Inside a robot joint, a thin tube carries the output's angle to an encoder ring at its far end. This piece steadies that end, so the ring doesn't wobble at its reader. Heights count from the housing's rear wall, in mm.

- Tube: 17 outside, ending at 27.5, in a sealed ball bearing 17 x 23 x 4.
- Support: three M3 spacers on an 80 circle at 70, 180 and 290 degrees, tops at 23.6.
- Encoder ring: 42 across, top at 22; shield it from the wires above.
- Wires rise from plugs 31 off the axis, at 27, 49, 142 and -27 degrees, and cross over at 31.5. They need open space beside this piece.
- The spacers may stand 0.1 to 0.2 off true.
- Loads are those of the wires and, in one joint of three, of the housing's cap: its 8.4 mm bosses stand on this piece over the spacers, and its screws hold both. 120 a year.

Nothing here is heavily loaded, so a flat piece of 3 mm aluminium sheet does it, laser cut and then reamed for the bearing.

A 46 mm disc covers the 42 mm encoder ring and leaves 11.5 mm of metal round the bearing. From it three arms, 7.6 mm wide, go out to the spacers. The rest stays open for the wires: the nearest plug, at 49 degrees, clears the arm at 70 by about 2 mm.

The bearing is bonded into a 23.03 mm bore, flush with the top. It is 4 mm wide, so 1 mm of it stands out below, still 0.6 mm above the encoder ring.

Spacers are never quite true, and forcing the tube over would cause the very wobble we want to avoid. The screw holes are therefore 3.4 mm. The plate settles on the tube first and is then tightened where it lies.

The part in CadQuery (millimetres):

```python
"""Large cover plate. Here z counts from its underside, which lies on the spacers, 23.6 above the housing's rear wall."""

import math
import cadquery as cq

FIT = 0.03
steady = (17, 23, 4)
disc_r = 21
post_r = 40
COVER_T = 3
POSTS = (70, 180, 290)
CLEAR = {3: 3.4}


def polar(r, angle):
    return (r * math.cos(math.radians(angle)), r * math.sin(math.radians(angle)))


plate = cq.Workplane("XY").circle(disc_r + 2).extrude(COVER_T)
for a in POSTS:
    arm = cq.Workplane("XY").pushPoints([polar(post_r / 2, a)]).slot2D(post_r + 7.6, 7.6, a).extrude(COVER_T)
    plate = plate.union(arm)

plate = (
    plate.faces(">Z").workplane(origin=(0, 0, COVER_T))
    .pushPoints([polar(post_r, a) for a in POSTS])
    .hole(CLEAR[3])
)
plate = (
    plate.faces(">Z").workplane(origin=(0, 0, COVER_T))
    .cskHole(steady[1] + FIT, steady[1] + 0.6, 90)
)

result = plate
```
